We need a plug for the back end of an air cylinder's barrel. It stays in for life, and we'd like no loose fastener. Take the plug's outer face as zero and measure inward.

The barrel's seat is 33 mm across down to a shoulder at 1.2 mm. A 30 mm collar follows, from 1.2 to 4.0 mm, and then the 32 mm bore. Just outside zero the seat has a groove, 34 mm across and 1 mm wide, whose outer flank leans by 30 degrees. The barrel ends 2 mm outside zero, and nothing may stand beyond it.

The piston's buffer, a ring of 15 to 26 mm, lands on the inner face at 4.5 mm. The plug must hold 15 bar, and 2.9 kN outward when a load is stopped. Air is filtered, indoors. Quantity: 20,000 a year.

With no loose fastener allowed, the plug holds itself: a 0.8 mm lip round its rim is rolled outward by 30 degrees into the barrel's groove. That calls for a ductile temper, so it is turned from 6061-T4 and then anodised.

The lip's tip bears on about 36 mm² of the leaning flank. Proof pressure on 30 mm gives 1.06 kN, or 29 MPa; the 2.9 kN stop gives 80 MPa. A 0.2 mm radius at the lip's inner root eases the bend, and the tip ends about 0.65 mm short of the barrel's end.

The 1.2 mm flange lies on the shoulder. The 29.94 mm spigot carries the O-ring inside the collar, away from the rolling. Its groove leaves 1.2 mm for a 1.5 mm cord, a fifth of squeeze. The inner face is plain and flat for the buffer. The outer face has a shallow ring and a spot.

CAD program (FreeCAD, mm):

```python
"""Rear cover. As riveted, its lip flared into the body's groove; with a lip's height, the blank, on which it still stands upright."""

import math
import FreeCAD as App
import Part
from FreeCAD import Vector

REAR_SEAT_D = 33
COLLAR_D = 30                   # behind the bore: the rear cover lies on this collar and seals in it
COVER_PLAY = 0.06               # on the diameter
CORD_GROOVE_W = 2
CORD_GROOVE_DEPTH = 1.2         # from the seat: a fifth of squeeze
CORD_LAND = 0.8
REAR_COVER_T = 4.5
REAR_FLANGE_T = 1.2             # solid metal between the lip and the body's collar
LIP_T = 0.8                     # upright lip round the rear cover, rolled outward until its tip bears in the body's groove
LIP_L = 1.1
LIP_FLARE = 30
LIP_ROOT_R = 0.2
LIP_CHAMFER = 0.2               # leads its tip under the edge of the groove
RING_OUTER_D = 24               # shallow ring in the rear cover's outer face; its inner wall slopes
RING_INNER_D = 17
RING_DEPTH = 0.6
RING_R = 0.5
SPOT_D = 5                      # faint spot in the middle of that face
SPOT_DEPTH = 0.1
LEAD = 0.3                      # lead-in of rims, seats and spigots
REAR_CORD_Z = REAR_COVER_T - CORD_LAND - CORD_GROOVE_W
REAR_RIM_D = REAR_SEAT_D - COVER_PLAY
FLARE_SIN, FLARE_COS = math.sin(math.radians(LIP_FLARE)), math.cos(math.radians(LIP_FLARE))
LIP_ROOT = (REAR_RIM_D, 0)
LIP_TIP = (REAR_RIM_D + 2 * LIP_L * FLARE_SIN, -LIP_L * FLARE_COS)
LIP_TIP_INSIDE = (LIP_TIP[0] - 2 * LIP_T * FLARE_COS, LIP_TIP[1] - LIP_T * FLARE_SIN)
LIP_INSIDE_D = REAR_RIM_D - 2 * LIP_T
LIP_KNEE = (LIP_INSIDE_D, -LIP_T * math.tan(math.radians(LIP_FLARE / 2)))
ORIGIN, UP = Vector(0, 0, 0), Vector(0, 0, 1)


def half_section(*points):
    """A face to revolve about Z, from its corners as (diameter, height)."""
    corners = [Vector(d / 2, 0, z) for d, z in points]
    return Part.Face(Part.makePolygon(corners + corners[:1]))


def band(inner, outer, z, width):
    """The section of a plain ring, groove or bore."""
    return half_section((inner, z), (outer, z), (outer, z + width), (inner, z + width))


def rims(part, d, *heights):
    """The circular edges of diameter d at those heights."""
    return [e for e in part.Edges if isinstance(e.Curve, Part.Circle) and abs(2 * e.Curve.Radius - d) < 1e-4 and any(abs(e.Curve.Center.z - z) < 1e-4 for z in heights)]


lip = 0

spigot, ring_floor = COLLAR_D - COVER_PLAY, RING_INNER_D + 2 * RING_DEPTH
cover = Part.makeCylinder(REAR_RIM_D / 2, REAR_FLANGE_T)
cover = cover.fuse(Part.makeCylinder(spigot / 2, REAR_COVER_T)).removeSplitter()
cover = cover.makeChamfer(LEAD, rims(cover, REAR_RIM_D, REAR_FLANGE_T) + rims(cover, spigot, REAR_COVER_T))
cover = cover.cut(band(COLLAR_D - 2 * CORD_GROOVE_DEPTH, COLLAR_D, REAR_CORD_Z, CORD_GROOVE_W).revolve(ORIGIN, UP, 360))

# Outer face: ring, spot and lip
ring = half_section((RING_INNER_D, 0), (RING_OUTER_D, 0), (RING_OUTER_D, RING_DEPTH), (ring_floor, RING_DEPTH))
cover = cover.cut(ring.revolve(ORIGIN, UP, 360))
cover = cover.makeFillet(RING_R, rims(cover, ring_floor, RING_DEPTH) + rims(cover, RING_OUTER_D, RING_DEPTH))
cover = cover.cut(Part.makeCylinder(SPOT_D / 2, SPOT_DEPTH))
if lip:
    lip_section = band(LIP_INSIDE_D, REAR_RIM_D, -lip, lip)
else:
    lip_section = half_section(LIP_ROOT, LIP_TIP, LIP_TIP_INSIDE, LIP_KNEE, (LIP_INSIDE_D, 0))
cover = cover.fuse(lip_section.revolve(ORIGIN, UP, 360)).removeSplitter()
cover = cover.makeFillet(LIP_ROOT_R, rims(cover, LIP_INSIDE_D, 0))
cover = cover.makeChamfer(LIP_CHAMFER, rims(cover, REAR_RIM_D, -lip) if lip else rims(cover, *LIP_TIP))

result = cover
Part.show(result)
```
